One end of a transformer coil stands out of the core's flat side and must be sealed in resin. This part encloses it and holds the resin while it sets.

Datum: the middle of that side, which is 133.2 mm wide and 111 mm high, with "up" as when pouring. The coil end is 81 mm wide, 66 mm high and 20.5 mm proud, with 18.5 mm corner radii. Beside it the core's windows reach 44.4 mm sideways and 33.3 mm up and down. Resin arrives through them and needs 2 mm of free width next to the coil. It fills to 45 mm up; air must escape above that, through a hole later closed by a plug with a 5 mm stem.

Mounting feet begin 46 mm to each side. Their screws, 55.5 mm to each side and 19.5 mm out, are driven from above. Stay within 42 mm of the core.

A fitter may lift the whole unit, 65 N, by this part. Condensation and oil mist occur; the coil may reach 105 °C. Yearly need: 20,000.

The part is both a mould for the resin and the coil's lasting skin. PBT-GF30 suits this, as it takes up little water and stays stiff at 105 °C. The shell is 88.4 x 85 x 31 mm with 1.5 mm walls. Cured resin backs all but the top wall, so a hand lifting by the others does not load bare plastic.

Two ribs, 1.5 mm thick and 66.2 mm long, reach 5 mm into the windows. They locate the cover 0.2 mm from the outer legs, give a sealing face there and leave 2.2 mm beside the coil for the resin. Just outside the core, the tapered side walls of an 88 mm wide shell would leave only 1.9 mm, 0.1 mm less than the resin needs. The shell is therefore 88.4 mm wide, which leaves 2.1 mm.

The lip on the core is 5 mm wide above and below for sealant. At the sides it is only 1.3 mm, which clears the feet by 0.5 mm.

The two upright outer edges are chamfered 17 mm. This follows the coil's round corners, saves about 2 x 16.4²/2 x 80 = 22 cm³ of resin and gives the screwdriver more room.

The 5.2 mm vent is in the top wall, whose inner face there lies 0.7 mm above the resin.

CAD program (build123d, mm):

```python
"""Front cover. y is up and z points away from the core; the origin lies on the core, 5.5 above the middle of its side.

CORE_LIFT, CORE_Z, COVER_LOW and COVER_TOP are heights above the underside of the mounting feet.
"""

from math import radians, tan
from build123d import *

DRAFT = 0.5
PLAY = 0.2
SIDES = (-1, 1)
LEG = 22.2
CORE_LIFT = 6.5
CORE_Z = CORE_LIFT + 2.5 * LEG
COVER_W, COVER_D, COVER_LOW, COVER_TOP, COVER_DRAFT = 88.4, 31, 25, 110, 2
COVER_H = COVER_TOP - COVER_LOW
COVER_CHAMFER, COVER_R, LIP_W, LIP_H, LIP_T = 17, 2, 1.3, 5, 1.2
COVER_WALL, SPIGOT_L = 1.5, 5
VENT_AT = 22.5
STEM_D = 5
VENT = Pos(0, COVER_H / 2 - VENT_AT * tan(radians(COVER_DRAFT)), VENT_AT) * Rot(-90, 0, 0)


def about(middle, length):
    return middle - length / 2, middle + length / 2


def drafted(width, ys, z0, z1, xs=(0,)):
    """Blocks at each x, full size at z0 and drafted toward z1: ribs when added, pockets when subtracted."""
    with BuildPart() as blocks:
        for x in xs:
            with BuildSketch(Plane((x, sum(ys) / 2, z0), x_dir=(1, 0, 0), z_dir=(0, 0, z1 - z0))):
                Rectangle(width, ys[1] - ys[0])
            extrude(amount=abs(z1 - z0), taper=DRAFT)
    return blocks.part


def cut(shape):
    add(shape, mode=Mode.SUBTRACT)


def cover_form(inset):
    """The outside of a cover, or with the wall as inset its room; it lies on the core at z = 0."""
    with BuildPart() as form:
        with BuildSketch():
            Rectangle(COVER_W - 2 * inset, COVER_H - 2 * inset)
        extrude(amount=COVER_D - inset, taper=COVER_DRAFT)
        chamfer(form.edges().group_by(Axis.Z)[-1].filter_by(Axis.Y), COVER_CHAMFER - inset * tan(radians(22.5)))
        fillet(form.edges().filter_by_position(Axis.Z, LIP_T, COVER_D + 1), COVER_R - inset)
    return form.part


def spigots(play):
    """Two ribs that enter the core's windows: they locate a cover and are sealed to the outer legs."""
    middle = CORE_Z - COVER_LOW - COVER_H / 2
    width = COVER_WALL + PLAY - play
    return drafted(width, about(middle, 3 * LEG - 2 * play), 0, -SPIGOT_L, [s * (2 * LEG - play - width / 2) for s in SIDES])


def cover():
    with BuildPart() as shell:
        with BuildSketch():
            RectangleRounded(COVER_W + 2 * LIP_W, COVER_H + 2 * LIP_H, COVER_R)
        extrude(amount=LIP_T, taper=COVER_DRAFT)
        add(cover_form(0))
        fillet(shell.faces().filter_by(Plane.XY).sort_by(Axis.Z)[1].inner_wires()[0].edges(), COVER_R - COVER_WALL)
        cut(cover_form(COVER_WALL))
        add(spigots(PLAY))
    return shell.part


with BuildPart() as front:
    add(cover())
    with Locations(VENT):
        Cylinder((STEM_D + PLAY) / 2, 4 * COVER_WALL, mode=Mode.SUBTRACT)

result = front.part
```
